Behind a drone's tank, a battery socket stands on the frame among screw heads. A cover is needed over them that also carries the battery's latch. Origin: the middle of the socket, on the flange beneath it; x runs across the drone.

- The socket is 74 × 36 mm with 14 mm corners and rises through the cover. Its foot, 108 × 38 mm, is 6 mm high, with screw heads up to 11 mm at x = ±45.
- Further screw heads, 3 mm high, lie at x = ±133.
- M5 screws go down into the frame at x = ±80 and ±108. The pair at +80 and +108 also holds the latch's channel, 35 mm wide, which must sit at z = 16.
- The battery's underside is at z = 20 for x = ±56.
- The screws' clamping force must not bend the cover.
- Sun, rain and chemicals; 20,000 a year.

The latch fixes the height: the outside of the roof lies at z = 16. With a 2 mm wall this leaves 14 mm inside, 3 mm more than the tallest screw head, and 4 mm between the roof and the battery.

The cover is a shallow tray, 332 × 53 mm at its foot, with sides that slope by 14°. It is moulded in ASA, which stands up to sunlight without paint, and it leaves the mould in a straight pull.

Four hollow posts, about 10 mm thick, run from the roof down to the flange. The M5 screws pass through them, so their force goes straight into the frame and the thin roof isn't drawn down. On one side these screws fix the latch's channel as well.

The posts bear only a gentle tightening. Each has about 51 mm² of ASA, which yields near 45 MPa, or 2.3 kN, and an M5 screw reaches that at about 2.3 N m. All four are therefore tightened to 1 N m, which gives about 1 kN and 20 MPa. Locking compound in the frame's threads, kept off the ASA, stops them from turning as the plastic creeps.

The socket's opening is 76 × 37 mm. It leaves 1 mm at each end and 0.5 mm along each side, enough for moulding scatter.

The part in FreeCAD (millimetres):

```python
"""Rear shell, in the drone's coordinates: the middle of the socket, on the flange, lies at (0, 185, 730)."""

import FreeCAD as App
import Part
from FreeCAD import Vector
from math import radians, tan

ARM_Z = 690
CORNER = 185
CLEAR = {3: 3.4, 4: 4.5, 5: 5.5, 6: 6.6, 8: 9}
FRAME_TOP = 36
ROOF_SCREWS = (45, 80, 108, 133)
NOSE_WALL = 2
DECK_Z = ARM_Z + FRAME_TOP
BAY_FLANGE = 4
REAR_SHELL_TOP = 746
BOTH = (1, -1)


def rect(x0, x1, y0, y1, z, r, inset=0):
    """A rectangular wire at height z, moved inward by the inset, with corner radius r."""
    x0, x1, y0, y1 = x0 + inset, x1 - inset, y0 + inset, y1 - inset
    up = Vector(0, 0, 1)
    return Part.Wire([
        Part.makeLine(Vector(x0 + r, y0, z), Vector(x1 - r, y0, z)),
        Part.makeCircle(r, Vector(x1 - r, y0 + r, z), up, 270, 360),
        Part.makeLine(Vector(x1, y0 + r, z), Vector(x1, y1 - r, z)),
        Part.makeCircle(r, Vector(x1 - r, y1 - r, z), up, 0, 90),
        Part.makeLine(Vector(x1 - r, y1, z), Vector(x0 + r, y1, z)),
        Part.makeCircle(r, Vector(x0 + r, y1 - r, z), up, 90, 180),
        Part.makeLine(Vector(x0, y1 - r, z), Vector(x0, y0 + r, z)),
        Part.makeCircle(r, Vector(x0 + r, y0 + r, z), up, 180, 270),
    ])


def lean(height, angle):
    return height * tan(radians(angle))


def posts(spots, d, z0, z1, draft):
    """Round posts of diameter d at z0, narrowing toward z1."""
    height = abs(z1 - z0)
    way = Vector(0, 0, 1 if z1 > z0 else -1)
    return [Part.makeCone(d / 2, d / 2 - lean(height, draft), height, Vector(x, y, z0), way) for x, y in spots]


def rear_shell_screws():
    """The first two also hold the latch."""
    return [(side * x, CORNER) for side in BOTH for x in ROOF_SCREWS[1:3]]


def rear_shell_body(inset):
    z0, z1 = DECK_Z + BAY_FLANGE, REAR_SHELL_TOP - inset
    outline = (-166, 166, CORNER - 25, CORNER + 28)
    r = 12 - inset
    narrowing = lean(z1 - z0, 14)
    bottom = rect(*outline, z0, r, inset)
    top = rect(*outline, z1, r - narrowing, inset + narrowing)
    return Part.makeLoft([bottom, top], True, True)


shell = rear_shell_body(0).cut(rear_shell_body(NOSE_WALL))
shell = shell.multiFuse(posts(rear_shell_screws(), 10.5, REAR_SHELL_TOP - 1, DECK_Z + BAY_FLANGE, 1)).removeSplitter()
for hole in posts(rear_shell_screws(), CLEAR[5] + 0.4, DECK_Z, REAR_SHELL_TOP, 0.5):
    shell = shell.cut(hole)
socket = Part.Face(rect(-38, 38, CORNER - 18.5, CORNER + 18.5, REAR_SHELL_TOP - 2.5, 14))
shell = shell.cut(socket.extrude(Vector(0, 0, 2.5)))

result = shell.removeSplitter()
Part.show(result)
```
